- Weather cover over the deck of a drone; crews lift it off often.
- Datum: middle of the deck's top, y to the rear.
- It presses on a foam ring, to be squeezed to 4.4 mm high. The ring's outer half outline is (96, -351), (133, -210), (165, -183), (185, -93), (194, -22), (194, 17), (157, 151), (126, 171), (92, 191), mirrored in x.
- Four posts, 20 mm high with M4 threads, at (±131, -154) and (±62, 173).
- Beneath: an autopilot 34 mm high within x ±25, y -46 to 26, and a radio 22 mm high at x 27 to 79, y 62 to 138.
- On top: two level antennas, 58 mm across, at (±108, 36), with leads going inside. Each has a cover on M3 screws at x ±70.5, ±163.6 (y -28), ±163.4 (y 40) and ±62 (y 92). A trim bow has screws at (±42, -111).
- Sun, rain, -10 to 55 °C, about 500 Pa of wind.
- 100 a year.

A shell nearly 390 mm wide and 540 mm long, at 100 a year, suits one raised forming tool. I draw it from ASA sheet, which stands sun, and count on 1.7 mm of wall.

Flat facets that meet at an angle make it stiff. The skirt leans in 22°, so the shell lifts off the tool, and the outer edges are rounded to 5 mm so that the sheet doesn't thin at sharp corners.

Low terraces rest on the four posts with their underside 20 mm above the deck. The posts therefore set the height, and the trimmed edge stops 4.4 mm up, whatever the crew's grip on the screws. A level roof 40.5 mm above the deck seats the antennas and clears the radio; a raised spine along the middle gives the autopilot more room. The hood in front rises to 62.5 mm.

All holes are drilled in a jig after forming: 5.5 mm at the posts, 3.4 mm for covers and bow, and 8 mm for each antenna lead.

The post holes are wide because of the heat. ASA grows about 0.072 mm per metre and degree more than the aluminium deck, and each post stands 194 mm from the point midway between all four. From 20 to 55 °C each hole therefore shifts by 0.194 x 0.072 x 35 = 0.49 mm. The usual 4.5 mm round an M4 screw would give only 0.25 mm; 5.5 mm gives 0.75 mm, and a collar of 8 mm on the screw still covers the hole.

CAD program (FreeCAD, mm):

```python
"""Canopy. x and y are the brief's, but z counts from the ground: the deck's top is at z = DECK = 567.5."""

import math
import FreeCAD as App
import Part
from FreeCAD import Vector

PLATE_T = 2
BELLY = 513.5  # underside of the drone's frame; the deck is the frame's upper plate
FRAME_GAP = 50
FLOOR = BELLY + PLATE_T
CEILING = FLOOR + FRAME_GAP
DECK = CEILING + PLATE_T
NOSE = (106, -364)  # corners of the hull, the frame's outline, between the blocks that carry the six arms
FLANK = (198, -95)
TAIL = (96, 204)
HULL_BACK = 2  # the hull passes so far behind the face of each block
SIDE_ARM = ((209, -2), 0)
REAR_ARM = ((152, 172), 57)
FRONT_ARM = ((162, -205), -50)
BLOCK_W = 42
GASKET_T = 6
GASKET_SINK = 1.6
CANOPY_IN = 13
CANOPY_T = 1.7
CANOPY_LEAN = 22
CANOPY_R = 5
SILL = DECK + 2  # the facets rise from here
TRIM = DECK + GASKET_T - GASKET_SINK
POST_L = 20
TERRACE = DECK + POST_L + CANOPY_T
ROOF, HOOD = 608, 630
SPINE = ((-100, 624), (150, 613))
RING_SCREW, TAIL_SCREW = (131, -154), (62, 173)
PAD_SCREWS = [(70.5, -28), (163.6, -28), (163.4, 40), (62, 92)]
GNSS = (108, 36)
BOW_Y = (-124, -98)
BOW_SCREW = 42
CLEAR = {3: 3.4, 4: 4.5}  # clearance holes
POST_HOLE = 5.5  # for M4; in the heat the shell outgrows the deck by 0.49 at each post
Z = Vector(0, 0, 1)
SIDES = (1, -1)


def both(points):
    """The points and their mirror images across x = 0."""
    return [(s * p[0], *p[1:]) for s in SIDES for p in points]


def closed(half):
    """A whole outline from its +x half."""
    return [*half, *((-p[0], *p[1:]) for p in reversed(half))]


def inset(points, by):
    """An anticlockwise polygon, each side moved inward."""
    corners = []
    for a, b, c in zip([points[-1], *points], points, [*points[1:], points[0]]):
        m, n = (Z.cross(Vector(*q, 0) - Vector(*p, 0)).normalize() for p, q in ((a, b), (b, c)))
        corner = Vector(*b, 0) + (m + n) * (by / (1 + m.dot(n)))
        corners.append((corner.x, corner.y))
    return corners


def block_corners(arm):
    root, bearing = arm
    turn = App.Rotation(Z, bearing)
    corners = [Vector(*root, 0) + turn.multVec(Vector(-HULL_BACK, y, 0)) for y in (-BLOCK_W / 2, BLOCK_W / 2)]
    return [(c.x, c.y) for c in corners]


HULL = closed([NOSE, *block_corners(FRONT_ARM), FLANK, *block_corners(SIDE_ARM), *block_corners(REAR_ARM), TAIL])
POST_SPOTS = both([RING_SCREW]) + both([TAIL_SCREW])


def facet(a, b, c):
    """The plane through three points, facing up, as a point and a normal."""
    normal = (Vector(b) - Vector(a)).cross(Vector(c) - Vector(a)).normalize()
    return Vector(a), normal if normal.z > 0 else normal * -1


def slope(front, rear):
    """A facet across the aircraft through two points (y, z)."""
    return facet((0, *front), (0, *rear), (1, *rear))


def skirt(a, b):
    """The leaning facet over one side of the canopy's foot."""
    inward = Z.cross(Vector(*b, 0) - Vector(*a, 0)).normalize()
    return facet((*a, SILL), (*b, SILL), Vector(*a, SILL + 1) + inward * math.tan(math.radians(CANOPY_LEAN)))


def level(z):
    return Vector(0, 0, z), Vector(0, 0, 1)


def shifted(plane, by):
    """A facet moved along its normal."""
    point, normal = plane
    return point + normal * by, normal


def beyond(point, normal):
    """A block that covers everything on the normal's side of a plane."""
    return Part.makeCylinder(2000, 2000, point, normal)


def canopy_facets():
    """The canopy is a set of faceted bodies that run into each other; each is given by the facets of its +x half."""
    foot = inset(HULL, CANOPY_IN)
    sides = [skirt(a, b) for a, b in zip(foot[1:9], foot[2:10])]
    nose_y = foot[0][1]
    bonnet, brow = slope((-340, 588), (-222, 613)), slope((-222, 613), (BOW_Y[0], HOOD))
    terrace = [*sides[:2], shifted(sides[2], -1), level(TERRACE), slope((-262, SILL), (-250, TERRACE)), slope((-64, TERRACE), (-60, SILL))]
    tail = [shifted(sides[4], -1), *sides[5:], level(TERRACE), slope((100, SILL), (104, TERRACE))]
    roof = [shifted(sides[1], -1), *sides[2:5], shifted(sides[5], -1), level(ROOF), facet((172, 0, ROOF), (172, 1, ROOF), (182, 0, 599)),
            slope((-112, 597), (-42, ROOF)), slope((-124, TERRACE), (-112, 597)), slope((146, ROOF), (163, TERRACE))]
    spine = [slope(*SPINE), facet((30, *SPINE[0]), (30, *SPINE[1]), (46, SPINE[0][0], ROOF)), slope(SPINE[1], (168, TERRACE)), slope((-130, SILL), (-112, HOOD))]
    shoulder = (108, -250, 591)
    nose = [slope((nose_y, SILL), (-340, 588)), skirt(foot[0], foot[1]), bonnet, facet((93, nose_y, SILL + 1), (46, -340, 588), shoulder), facet((58, -298, 595), shoulder, (70, -222, 600)),
            facet((113, -168, 597), shoulder, (70, -222, 600)), facet((113, -165, 596), (113, -230, 596), (138, -230, SILL)), slope((-164, 597), (-150, SILL))]
    bulge = [bonnet, brow, facet((57, -222, 613), (53, -298, 597), (69, -222, 598)), facet((58, -222, 613), (48, -130, 628), (70, -222, 598)),
             slope((-316, SILL), (-312, 590)), slope((-130, HOOD), (-120, SILL))]
    cowl = [shifted(brow, -0.8), level(HOOD), facet((50, BOW_Y[0], HOOD), (58, -222, 612), (113, -168, 597)), facet((58, -214, 614), (113, -168, 597), (72, -236, 597)),
            facet((58, BOW_Y[1], HOOD), (110, -150, 600), (66, -88, 596)), facet((115, -165, 596), (115, -180, 596), (124, -180, SILL)), slope((BOW_Y[1] + 2, HOOD), (-86, ROOF)), slope((-250, SILL), (-218, 614))]
    rib = [slope((-310, 594), (-228, 614.5)), shifted(brow, 0.5), facet((22, -228, 614), (20, -300, 597), (27, -228, 609)), slope((-312, SILL), (-308, 596)), slope((-200, 612), (-196, SILL))]
    return terrace, tail, roof, spine, nose, bulge, cowl, rib


def canopy_body(wall):
    """The canopy as a solid, or the room inside it. Each body is cut small and grown back, which rounds its edges."""
    body = None
    for facets in canopy_facets():
        part = Part.makeBox(440, 600, 650 - (SILL - 20), Vector(-220, -380, SILL - 20))
        for plane in facets:
            o, n = shifted(plane, -CANOPY_R)
            # a facet that runs straight across is its own mirror image
            for s in SIDES if abs(n.x) > 1e-9 else (1,):
                part = part.cut(beyond(Vector(s * o.x, o.y, o.z), Vector(s * n.x, n.y, n.z)))
        part = part.Solids[0].makeOffsetShape(CANOPY_R - wall, 1e-4, inter=True, join=0)
        body = body.fuse(part).removeSplitter() if body else part
    return body.cut(beyond(Vector(0, 0, SILL - 4 if wall else TRIM), Vector(0, 0, -1)))


def canopy_holes():
    """Places, height and size of the holes that are drilled after forming."""
    bow_y = sum(BOW_Y) / 2
    return [(POST_SPOTS, TERRACE, POST_HOLE), (both(PAD_SCREWS), ROOF, CLEAR[3]), (both([GNSS]), ROOF, 8), (both([(BOW_SCREW, bow_y)]), HOOD, CLEAR[3])]


canopy = canopy_body(0).cut(canopy_body(CANOPY_T))
for spots, z, d in canopy_holes():
    for x, y in spots:
        canopy = canopy.cut(Part.makeCylinder(d / 2, 4, Vector(x, y, z + 1), Vector(0, 0, -1)))

result = canopy.removeSplitter()
Part.show(result)
```
